Every tentacle of a toy squid swings up and down at the head and also rolls about its own length. Both settings hold by themselves. This piece provides both motions.

Datum: the axis of the head's handle.

- Handle: 5.6 mm across, between cheeks 5.4 mm apart.
- The tentacle's end face is 5.6 mm from the datum, square to its length.
- In that face is a round mouth, 4.92 mm across and 4.3 mm deep, with two springy pads 4.7 mm apart. Behind it, to 8 mm deep, the hole has a round middle of 3.14 mm.
- Swing must hold 45 N mm.
- When pulled, the tentacle should leave this piece at 15 to 20 N, before the piece leaves the handle.
- Fitted by hand with less than 50 N.
- 400,000 a year.

Two friction joints at right angles are needed, so I put an open clip and a round pin on one piece.

The clip is 5.2 mm wide, with a 5.4 mm seat that the 5.6 mm handle spreads by 0.2 mm. Its jaws thin toward the mouth, which spreads the bending along them. I estimate 70 N mm of hold, 57 at the loose limit, with 34 N to fit and 37 N to remove; trial shots must confirm it.

The pin is 4.8 mm across and 4 mm long, pinched by the pads. At an estimated 18 N of friction it also brakes the roll with 18 × 2.4 = 43 N mm, and it lets go well before the clip. A 3.1 mm pilot runs on to 7 mm and steadies the tentacle in the narrower hole. A 7 mm collar gives the end face a stop.

It is injection moulded in ABS. The mould splits through the pin, and its halves also form the clip's seat, so no slide is needed.

The part in build123d (millimetres):

```python
"""Root clip. A clip for a handle along y. Along +z it has a collar, a friction pin for the tentacle's mouth, and a pilot that steadies it."""

import math
from build123d import *

LEAD_IN = 0.3
PIN_D = 4.8
CLIP_REACH, CLIP_LAND, CLIP_FLARE = 2.2, 0.3, 0.45
ROOT_CLIP_R, ROOT_CLIP_OFFSET, ROOT_CLIP_W, ROOT_CLIP_SEAT, ROOT_CLIP_MOUTH = 4.6, 0.8, 5.2, 5.4, 5.2
ROOT_REACH, ROOT_COLLAR_D, ROOT_COLLAR_H = 5.6, 7.0, 0.8
ROOT_PIN_L, ROOT_PILOT_D, ROOT_PILOT_L = 4.0, 3.1, 7.0


def clip_section(radius, seat, mouth, neck, neck_width, offset=0):
    """An open clip for a bar at the origin: its mouth looks to -x, its neck runs to x = neck. An offset of its outside tapers the jaws."""
    throat, lip = mouth / 2, mouth / 2 + CLIP_FLARE
    land = math.sqrt(seat**2 - mouth**2) / 2 + CLIP_LAND
    with BuildSketch() as section:
        with Locations((offset, 0)):
            Circle(radius)
        Rectangle(neck, neck_width, align=(Align.MIN, Align.CENTER))
        Circle(seat / 2, mode=Mode.SUBTRACT)
        Polygon((0, throat), (-land, throat), (-CLIP_REACH, lip), (-CLIP_REACH, radius), (-2 * radius, 0), (-CLIP_REACH, -radius), (-CLIP_REACH, -lip), (-land, -throat), (0, -throat), align=None, mode=Mode.SUBTRACT)
    return section.sketch


with BuildPart() as part:
    side = Plane(origin=(0, 0, 0), x_dir=(0, 0, 1), z_dir=(0, 1, 0))
    extrude(side * clip_section(ROOT_CLIP_R, ROOT_CLIP_SEAT, ROOT_CLIP_MOUTH, ROOT_REACH - ROOT_COLLAR_H, ROOT_CLIP_W, ROOT_CLIP_OFFSET), ROOT_CLIP_W / 2, both=True)
    with BuildSketch(Plane.XZ * Pos(Y=ROOT_REACH)) as outline:
        collar, pin, pilot = ROOT_COLLAR_D / 2, PIN_D / 2, ROOT_PILOT_D / 2
        Polygon((0, -ROOT_COLLAR_H), (collar, -ROOT_COLLAR_H), (collar, 0), (pin, 0), (pin, ROOT_PIN_L - LEAD_IN), (pin - LEAD_IN, ROOT_PIN_L), (pilot, ROOT_PIN_L), (pilot, ROOT_PILOT_L - LEAD_IN), (pilot - LEAD_IN, ROOT_PILOT_L), (0, ROOT_PILOT_L), align=None)
        fillet(outline.vertices().sort_by_distance((pilot, ROOT_PIN_L))[0], LEAD_IN)
    revolve(axis=Axis.Z)

result = part.part
```
